One bar has to drive both contact decks of a 690 V switch from an earthed steel fork. Distances run from the fork's front face towards the back, in mm.

- Fork: 0 to 5. Front carrier: 15 to 77. Buffer shoe: 85 to 95. Rear carrier: 103 to 165. Their openings will be made to suit the bar.
- A wall stands at 170.2, and a steel plate 0.3 in front of the fork.
- All move together, 26 sideways and up to 6 further at each end. The housing's slots are 62 long in that direction and 15 high.
- Driving: 370 N at the fork, shared by the carriers.
- Stopping: the shoe halts both carriers, up to 12 J in about 4 mm.
- The bar must insulate fork from decks.
- The front deck is lowered over it, and it is pushed blind into the rear carrier.
- 2,000 a year.

Steel would carry these loads easily but would bring the live decks to earth. Glass polyester laminate insulates and is strong in the plane of its sheet, so the bar is routed flat from 12 mm sheet with its 22 mm width along the travel.

The slots allow 62 - 26 - 12 = 24 mm of width, and 22 leaves a little clearance. The stop is the hard case: 12 J over 4 mm is 3000 N on average, half from each carrier. From the shoe's face to a carrier's middle is 39 mm, so the bending stress is 1500 x 39 / 968 = 60 MPa, and perhaps twice that at the peak. This is to be tested.

At 169.5 mm long it passes right through the rear carrier and stays short of the wall. The last 10 mm taper from 22 to 16, to find the carrier's opening unseen.

The model, in build123d:

```python
"""Coupling bar. Loaded in the plane of its laminate; the nose leads it into the rear carrier."""

from build123d import *

COUPLING_W, COUPLING_T, COUPLING_L, COUPLING_NOSE = 22, 12, 169.5, 10

half = COUPLING_W / 2
with BuildPart() as bar:
    with BuildSketch():
        Polygon((0, -half), (COUPLING_L - COUPLING_NOSE, -half), (COUPLING_L, 3 - half), (COUPLING_L, half - 3), (COUPLING_L - COUPLING_NOSE, half), (0, half), align=None)
    extrude(amount=COUPLING_T)

result = bar.part
```
